Design the foot of a six-axis robot arm; 500 are needed a year. It stands on a flat plate with four M8 threads on a 132 mm circle and two 8 mm pins opposite each other on the same circle, midway between threads and standing 6 mm proud. Its top face, 80 mm above the plate, carries the first joint, which is 116 mm across. That joint has a centring spigot 89.92 mm across and 3 mm high, twelve M4 screws on a 102 mm circle that reach 8 mm into the base, and one 4 mm pin on the same circle, midway between two screws. Its wires come down through its middle. An emergency stop puts up to 395 Nm on it, in twist or tilt. A panel socket with an M16 × 1.5 thread 12 mm long and a 19 mm hexagon enters from the side. Two plug pairs and spare wire lie inside and are joined from below before the base is bolted down; an earth screw is needed there too. The workshop is dusty.

The base is nearly all round, so I turn it from 6061 hollow bar and mill only the pockets and holes. At 500 a year that saves a casting pattern. It tapers from a Ø149 foot to the joint's Ø116.

The underside is open, with a Ø108 bore 64 mm deep for plugs and hands. Above it, 16 mm of metal takes the M4 threads, 9.5 mm deep. In a 395 Nm tilt the worst screw sees 395 / (12 × 0.051 / 2) = 1.3 kN, well under an M4's preload.

Four V-shaped pockets let the M8 heads sit 19 mm up and leave 4.5 mm of wall to the bore. One pin hole is round and the other a slot, so the pins locate without fighting each other. The socket sits in a Ø29 recess that admits a 19 mm socket spanner, and its thread runs through 12 mm of wall. The earth thread is in the ceiling.

The model, in build123d:

```python
"""Base."""

import math
from dataclasses import dataclass
from functools import cache
from types import SimpleNamespace
from build123d import *

LEAD = 0.5  # lead-in chamfer
PILOT_DEPTH = 4
PITCH = {2.5: 0.45, 3: 0.5, 4: 0.7, 5: 0.8, 6: 1, 8: 1.25, 12: 1, 14: 1, 16: 1.5, 17: 1}
TAP_DRILL = {2.5: 2.05, 3: 2.5, 4: 3.3, 5: 4.2, 6: 5, 8: 6.8, 12: 11, 14: 13, 16: 14.5}
CLEAR = {2.5: 2.9, 3: 3.4, 4: 4.5, 5: 5.5, 6: 6.6, 8: 9}
LARGE = SimpleNamespace(
    name="Large", d=116, length=154, mouth=135, ring_h=5, ring_bore=113, cap_pcd=104, cap_screw=(3, 20), dish=(94, 3), cap_floor=148,
    branch_at=72, branch_face=66, blend=5, ticked=False,
    # Housing's inside and the coupling to the next link
    wall=4.5, skirt=(111, 41), seam_seal=(108, 112, 3), carrier_d=98, seat=(51, 82), stop_d=73, mouth_d=97, rim_h=11, branch_core=84, waist=112,
    pilot=90, out_pcd=102, out_n=12, out_screw=(4, 35), dowel=4, flange_t=6, tube=(21, 18), grommet=(16, 4.4),
    # Size 25 strain wave gear with its crossed roller bearing
    gear_size=25, ratio=120, gear_d=110, brim=(88, 9), race=(88, 27), spline=(85, 29, 40), spline_pilot=68, cup_d=62, spline_pcd=77, spline_n=16, spline_screw=(4, 25),
    # Motor, input shaft, brake and encoders
    stator=(76, 54), stack=(56, 76), turns=(53, 79), shaft_bore=22, hub_d=28, flat=13, rotor_seat=33.4, tail=(26, 105),
    bearing=("6806", 30, 42, 7), seal=(37, 4), nose=(25, 32, 4), tie_pcd=87, tie_screw=(5, 45), brake=(72, 89, 103), brake_pcd=64, brake_screw=(3, 20),
    clip=(26.6, 1.5, 3.2), lug=4.7,  # DIN 471: groove, thickness, width
    snap_ring=(43.2, 1.5, 2.3),  # BR 42 likewise
    motor_ring=(64, 1.28, 56), output_ring=(32, 2, 44.5),  # nonius rings: pole pairs, pole width, diameter
    # Board stack
    post_pcd=87, post=22, board_flat=42, branch_flat=37, board_bore=23, tail_bearing=("6704", 20, 27, 4), plate_boss=62,
)
DOWEL_SLOT = 1  # a dowel that only clocks a piece stands in a slot that is so much longer than wide
ZERO_MARK = (2.5, 1.5, 2.5)  # diameter, depth, distance from the seam
FOOT_D, FOOT_H, TAPER_TOP, BASE_H = 149, 13, 70, 80
FOOT_PCD, FOOT_SCREW, POCKET_Z, POCKET_R, POCKET_ANGLE = 132, (8, 30), 19, 7.5, 50
BASE_BORE, BASE_CEILING, EARTH_AT = 108, 64, (-48, 0)
INLET_ANGLE = 135
INLET_Z = 24
INLET_FACE = 66
INLET_RECESS = 29  # takes a 19 mm socket


def above(z):
    return Plane.XY.offset(z)


def below(z):
    return Plane((0, 0, z), x_dir=(1, 0, 0), z_dir=(0, 0, -1))


def radial(angle, r, z):
    """A plane that faces away from the z axis."""
    way = Vector(*polar(1, angle), 0)
    return Plane(way * r + Vector(0, 0, z), x_dir=(0, 0, 1), z_dir=way)


def polar(r, angle):
    return r * math.cos(math.radians(angle)), r * math.sin(math.radians(angle))


def circle_of(pcd, count, start=0.0):
    return [polar(pcd / 2, start + 360 * k / count) for k in range(count)]


def corners(section):
    """(radius, z) of each corner of a section that is given as (diameter, z) or (diameter, z, chamfer)."""
    points, out = [Vector(p[0] / 2, p[1]) for p in section], []
    for k, (p, given) in enumerate(zip(points, section)):
        beside = (points[k - 1], points[(k + 1) % len(points)])
        out += [p + (q - p).normalized() * given[2] for q in beside] if len(given) > 2 else [p]
    return [(p.X, p.Y) for p in out]


def half(section):
    """The sketch that is revolved about z."""
    with BuildSketch(Plane.XZ, mode=Mode.PRIVATE) as sketch:
        Polygon(*corners(section), align=None)
    return sketch.sketch


def discs(plane, spots, d):
    with BuildSketch(plane, mode=Mode.PRIVATE) as sketch:
        with Locations(*spots):
            Circle(d / 2)
    return sketch.sketch


def slots(plane, spots, width):
    with BuildSketch(plane, mode=Mode.PRIVATE) as sketch:
        with Locations(*[Location((x, y), math.degrees(math.atan2(y, x))) for x, y in spots]):
            SlotCenterToCenter(DOWEL_SLOT, width)
    return sketch.sketch


@dataclass
class Holes:
    """Like holes that go into a face. kind: drill, flat (bottomed), ream, bottom ream, slot (radial, for a dowel), tap, or tap through. sink: a countersink's diameter."""

    face: Plane
    spots: list
    d: float
    depth: float
    kind: str = "drill"
    sink: float = 0

    @property
    def drill_d(self):
        return TAP_DRILL[self.d] if "tap" in self.kind else self.d - (0.2 if self.d < 13 else 0.5) if "ream" in self.kind else self.d

    @property
    def drill_depth(self):
        return self.depth + (2 * PITCH[self.d] if self.kind == "tap" else 0.6 if self.kind == "ream" else 0)


def drill(patterns):
    """Cuts the holes into the part that is being built."""
    for h in patterns:
        extrude((slots if h.kind == "slot" else discs)(h.face, h.spots, h.d), h.depth, dir=-h.face.z_dir, mode=Mode.SUBTRACT)
        if h.drill_depth > h.depth:
            extrude(discs(h.face, h.spots, h.drill_d), h.drill_depth, dir=-h.face.z_dir, mode=Mode.SUBTRACT)
        for spot in h.spots if h.sink else ():
            mouth = Plane(Location(h.face) * Pos(*spot))
            revolve(mouth * half([(0, 0), (h.sink, 0), (0, -h.sink / 2)]), Axis(mouth.origin, mouth.z_dir), mode=Mode.SUBTRACT)


CENTRE = [(0, 0)]


def out_spots(s):
    return circle_of(s.out_pcd, s.out_n, 180 / s.out_n)


def dowel_hole(s, face, depth=None):
    return Holes(face, [(s.out_pcd / 2, 0)], s.dowel, depth or s.dowel, "ream")


def coupling_holes(s, face):
    """The threads and the pin hole that take the joint."""
    return [Holes(face, out_spots(s), s.out_screw[0], 2 * s.out_screw[0] + 1.5, "tap"), dowel_hole(s, face)]


def zero_mark(face):
    return Holes(face, CENTRE, *ZERO_MARK[:2], "flat")


def base_section():
    s = LARGE
    return [(BASE_BORE, 0, 1), (FOOT_D, 0, LEAD), (FOOT_D, FOOT_H), (s.d, TAPER_TOP), (s.d, BASE_H, 0.3), (s.pilot, BASE_H, LEAD),
            (s.pilot, BASE_H - PILOT_DEPTH), (s.branch_core, BASE_H - PILOT_DEPTH), (s.branch_core, BASE_CEILING, 1), (BASE_BORE, BASE_CEILING)]


def base_holes():
    return [
        *coupling_holes(LARGE, above(BASE_H)),
        Holes(below(0), circle_of(FOOT_PCD, 4), CLEAR[FOOT_SCREW[0]], POCKET_Z),
        Holes(below(0), [polar(FOOT_PCD / 2, 45)], 8, 7, "ream"),
        Holes(below(0), [polar(FOOT_PCD / 2, 225)], 8, 7, "slot"),
        Holes(below(BASE_CEILING), [EARTH_AT], 4, 9, "tap"),
        Holes(radial(INLET_ANGLE, FOOT_D / 2, INLET_Z), CENTRE, INLET_RECESS, FOOT_D / 2 - INLET_FACE, "flat"),
        Holes(radial(INLET_ANGLE, INLET_FACE, INLET_Z), CENTRE, 16, INLET_FACE - BASE_BORE / 2 + 1, "tap through"),
        zero_mark(radial(-90, LARGE.d / 2, BASE_H - ZERO_MARK[2])),
    ]


def pocket_outline():
    """The four V-shaped bolt pockets."""
    tip, run = FOOT_PCD / 2 - POCKET_R / math.sin(math.radians(POCKET_ANGLE)), 22
    spread = run * math.tan(math.radians(POCKET_ANGLE))
    with BuildSketch(mode=Mode.PRIVATE) as vee:
        Polygon((tip, 0), (tip + run, -spread), (tip + run, spread), align=None)
        fillet(vee.vertices().sort_by(Axis.X)[0], POCKET_R)
    with BuildSketch(above(POCKET_Z), mode=Mode.PRIVATE) as pockets:
        with PolarLocations(0, 4):
            add(vee.sketch)
    return pockets.sketch


@cache
def make_base():
    with BuildPart() as base:
        revolve(half(base_section()), Axis.Z)
        extrude(pocket_outline(), BASE_H, dir=(0, 0, 1), mode=Mode.SUBTRACT)
        drill(base_holes())
    return base.part


result = make_base()
```
